- Guides the operating cord of a prosthetic hand through the wrist, on the axis about which the hand turns.
- Cord: 1.5 mm braided polyethylene, pulled with up to 174 N and drawn 30 mm at each grip, for a million grips. Its bends need a radius of at least eight cord diameters.
- Datum: the front face of the hand plate's spigot. From there a 5 mm bore runs 25 mm back, to the end of the hollow stud.
- In front of that face is a pocket in the hand base, 10 mm wide and 4.6 mm deep. Plate and base close on whatever lies in it.
- The cord arrives 31° off the axis in front and leaves 16.5° off it behind. The rear direction shifts by 90° either way as the wrist turns.
- 300 a year.

Everything here serves the cord, which would saw itself through on an edge. Both ends open in bells of 12 mm radius, eight times the cord's 1.5 mm.

The front bell is 7.5 mm deep and accepts up to 38°, against the 31° needed. The rear one is 3.5 mm deep and accepts 17°, just over its 16.5°. As both are round, the cord can leave in any direction when the wrist turns.

The front bell's mouth is nearly 8 mm wide, more than the 5 mm stud bore could hold. It therefore lies in a head 9.9 mm across and 4.5 mm long. The head also holds the tube, shut in between plate and base with no other fixing.

The shank is 4.9 mm across with a 2.6 mm bore, and about 0.6 mm of wall is left at the rear mouth. Brass turns cleanly at that thickness and takes the polish that the cord needs.

The part in FreeCAD (millimetres):

```python
"""Exit tube. Its head is shut in between base and hand plate; z = 0 lies under the head."""

import math

import FreeCAD as App
import Part
from FreeCAD import Vector

STUD_LENGTH = 20
HAND_PLATE_T = 3
SPIGOT_LENGTH = 2
SLIP = 0.1
EXIT_TUBE_D, EXIT_TUBE_BORE, EXIT_HEAD_D, EXIT_HEAD_LENGTH = 5, 2.6, 10, 4.5
EXIT_BELL_RADIUS, EXIT_FRONT_BELL, EXIT_REAR_BELL = 12, 7.5, 3.5
EXIT_HEAD_X = -HAND_PLATE_T - SPIGOT_LENGTH
EXIT_TUBE_LENGTH = STUD_LENGTH - EXIT_HEAD_X


def bell_mouth(bore, radius, length, mouth_z):
    """The flare that leads a line into a bore, from the bore out to mouth_z; length < 0 opens downwards."""
    angle = math.asin(length / radius)
    return Part.Arc(*[Vector(bore / 2 + radius * (1 - math.cos(a)), 0,
                             mouth_z - length + radius * math.sin(a))
                      for a in (0, angle / 2, angle)])


tube_r = (EXIT_TUBE_D - SLIP) / 2
head_r = (EXIT_HEAD_D - SLIP) / 2
front = bell_mouth(EXIT_TUBE_BORE, EXIT_BELL_RADIUS, -EXIT_FRONT_BELL, -EXIT_HEAD_LENGTH)
rear = bell_mouth(EXIT_TUBE_BORE, EXIT_BELL_RADIUS, EXIT_REAR_BELL, EXIT_TUBE_LENGTH)

# Half section, revolved about the tube's axis
bore_line = Part.LineSegment(front.StartPoint, rear.StartPoint)
outside = Part.makePolygon([
    rear.EndPoint,
    Vector(tube_r, 0, EXIT_TUBE_LENGTH),
    Vector(tube_r, 0, 0),
    Vector(head_r, 0, 0),
    Vector(head_r, 0, -EXIT_HEAD_LENGTH),
    front.EndPoint,
])
section = Part.Wire([bore_line.toShape(), rear.toShape()] + outside.Edges + [front.toShape()])
tube = Part.Face(section).revolve(Vector(0, 0, 0), Vector(0, 0, 1), 360)

result = tube
Part.show(result)
```
